The floor of a drone's seed spreader carries its gears and lets seed through to a spinning disc below. Heights are from its underside, on the disc's axis. The disc's 8 mm shaft runs in two 8 × 16 × 5 mm bearings, starting at −9.5 and −2.5 mm. An idler gear turns on a 5 mm pin at y = 30, starting 3.2 mm up, under about 120 N. Seed falls through two opposite windows on the x axis, each 76° wide between radii of 26 and 45 mm, from a 2 mm plate 16.4 mm up, which locates on 3 mm pegs at (±52.5, 0). A servo's pinion, only pushed onto its shaft, hangs at y = −67 with its lower end 15.6 mm up, and mustn't slip down. A deck rests 21.8 mm up, and a 185 mm housing stands on the rim, with screws at (±55, ±55). Guard plates outside it take four M4 thumb screws at 106 mm radius, on the x and y axes. Disc vanes pass 3.5 mm below, or 10 mm inside a radius of 36 mm; beyond 56 mm they slope away, to 8.5 mm below at 112 mm. Dust and damp get in; 8,000 a year.

So many positions have to agree that one moulding is better than an assembly, and PA6-GF30 is stiff enough to hold the gear centres. The floor is 2.5 mm thick and 230 mm across, which leaves a flange outside the housing for the guard, with holes for four M4 inserts.

Both bearing seats are bored after moulding, to 15.92 mm for a press fit, because the mould alone wouldn't keep them in line. The idler's pin is loaded above the floor, and 2.5 mm of plastic would let it tilt. So it stands 11 mm deep in a boss that hangs to −9 mm, 1 mm above the vanes there.

Walled chutes rise from the windows to 16.4 mm and lead seed past the gears. Four posts carry the deck and pass the housing's long screws.

CAD program (CadQuery, mm):

```python
"""Spreader base."""

import math
import cadquery as cq

UP, DOWN = 1, -1
SIDES = (1, -1)
DRAFT = 1.0
WALL = 2.0  # of the housing
PLASTIC_PRESS = 0.08
LATCH_PIN_D = 5
SPREADER_D = 185
FLOOR_T = 2.5
DECK_Z = 21.8
SPREADER_POSTS, SPREADER_POST_D = [(x, y) for x in (-55, 55) for y in (-55, 55)], 9
WINDOW_IN = 25
WINDOW_OUT = 45
WINDOW_ANGLE = 38
MODULE = 1
DISC_TEETH = 22
IDLER_TEETH = 38
GATE_TEETH = 100
SERVO_TEETH = 34
LOWER_GEARS_Z = 3.2
GATE_Z = 18.6
IDLER_PIN_Z = -8
IDLER_BOSS_D = 10
IDLER_BOSS_END = -9
CHUTE_TOP = 16.4
GATE_FLOOR_T = 2
FLOOR_PEG_X = 52.5
FLOOR_PEG_D = 3
SMALL_BEARING_D = 16
SMALL_BEARING_W = 5
SMALL_BEARING_Z = (-9.5, -2.5)
GUARD_FLANGE_D = 230
GUARD_SCREW_R = 106
INSERT_L = 6


def tan(degrees):
    return math.tan(math.radians(degrees))


def polar(radius, degrees):
    return radius * math.cos(math.radians(degrees)), radius * math.sin(math.radians(degrees))


IDLER_Y = MODULE * (DISC_TEETH + IDLER_TEETH) / 2
SERVO_Y = -MODULE * (GATE_TEETH + SERVO_TEETH) / 2


def outline(corners, inset=0, z=0):
    """The wire of an outline with rounded corners (x, y, radius), drawn in by inset, at height z."""
    points, arcs = [cq.Vector(x, y, z) for x, y, _ in corners], []
    for k, (point, (_, _, radius)) in enumerate(zip(points, corners)):
        before = (point - points[k - 1]).normalized()
        after = (points[(k + 1) % len(points)] - point).normalized()
        turn = math.atan2(before.cross(after).z, before.dot(after))
        inward = cq.Vector(0, 0, 1).cross(before + after).normalized()
        point = point + inward * (inset / math.cos(turn / 2))
        radius = max(radius - math.copysign(1, turn) * inset, 0.3)
        reach = radius * abs(math.tan(turn / 2))
        middle = point + inward * math.copysign(radius / math.cos(turn / 2) - radius, turn)
        arcs.append((point - before * reach, middle, point + after * reach))
    edges = []
    for k, arc in enumerate(arcs):
        edges += [cq.Edge.makeLine(arcs[k - 1][2], arc[0]), cq.Edge.makeThreePointArc(*arc)]
    return cq.Wire.assembleEdges(edges)


def lofted(corners, levels):
    """An outline carried through levels (z, inset)."""
    return cq.Workplane(obj=cq.Solid.makeLoft([outline(corners, inset, z) for z, inset in levels], True))


def turned(profile, at=(0, 0, 0), along=UP):
    points = [(r, along * z) for r, z in profile]
    return cq.Workplane("XZ", origin=at).polyline(points).close().revolve(360, (0, 0), (0, 1))


def boss(at, along, d, length, draft=DRAFT):
    return turned([(0, 0), (d / 2, 0), (d / 2 - length * tan(draft), length), (0, length)], at, along)


def windows(z0, z1, inset=0, draft=0):
    window = [
        (*polar(radius, s * a * WINDOW_ANGLE), 2 if abs(a) == 1 else blend)
        for radius, s, blend in ((WINDOW_OUT, 1, 20), (WINDOW_IN + 1, -1, 12))
        for a in (-1, -1 / 3, 1 / 3, 1)
    ]
    one = lofted(window, [(z0, inset), (z1, inset + abs(z1 - z0) * tan(draft))])
    return one.union(one.rotate((0, 0, 0), (0, 0, 1), 180))


r, seat, low, idler = SPREADER_D / 2, SMALL_BEARING_D / 2, SMALL_BEARING_Z[0], IDLER_BOSS_D / 2

base = turned([
    (6.6, low), (seat + 2.6, low), (seat + 2.8, 0),
    (GUARD_FLANGE_D / 2, 0), (GUARD_FLANGE_D / 2 - 0.05, FLOOR_T), (r - WALL - 0.3, FLOOR_T),
    (r - WALL - 0.5, FLOOR_T + 0.6), (r - WALL - 1.6, FLOOR_T + 0.6), (r - WALL - 1.8, FLOOR_T),
    (6.6, FLOOR_T),
])
for z, along in ((low, UP), (FLOOR_T, DOWN)):
    base = base.cut(boss((0, 0, z), along, SMALL_BEARING_D - 0.6, SMALL_BEARING_W - 0.3))

base = base.union(windows(1, CHUTE_TOP, -2, DRAFT))  # seed chutes
base = base.cut(windows(0, GATE_Z, -0.3, DRAFT))

for s in SIDES:
    base = base.union(boss((s * FLOOR_PEG_X, 0, CHUTE_TOP + GATE_FLOOR_T - 0.2), DOWN, FLOOR_PEG_D, CHUTE_TOP, -DRAFT))

for k in range(4):  # for the inserts of the guard's screws
    x, y = polar(GUARD_SCREW_R, 90 * k)
    base = base.union(boss((x, y, 0), DOWN, 9.5, INSERT_L - FLOOR_T, 2))
    base = base.cut(boss((x, y, FLOOR_T), DOWN, 5, INSERT_L, 0))

for x, y in SPREADER_POSTS:
    base = base.union(boss((x, y, 1), UP, SPREADER_POST_D, DECK_Z - 1))
    base = base.cut(boss((x, y, 0), UP, 4.3, DECK_Z, 0.6))

base = base.union(turned([
    (0, IDLER_BOSS_END), (idler - 0.2, IDLER_BOSS_END), (idler, 0),
    (idler - 0.2, LOWER_GEARS_Z - 0.1), (0, LOWER_GEARS_Z - 0.1),
], (0, IDLER_Y, 0)))
base = base.cut(boss((0, IDLER_Y, IDLER_PIN_Z), UP, LATCH_PIN_D - PLASTIC_PRESS, LOWER_GEARS_Z - IDLER_PIN_Z, 0))

base = base.union(turned(
    [(3.4, FLOOR_T), (5.2, FLOOR_T), (5, GATE_Z - 3.3), (3.6, GATE_Z - 3.3)], (0, SERVO_Y, 0)
))  # keeps the servo pinion up

for z in SMALL_BEARING_Z:
    base = base.cut(boss((0, 0, z), UP, SMALL_BEARING_D - PLASTIC_PRESS, SMALL_BEARING_W, 0))

result = base
```
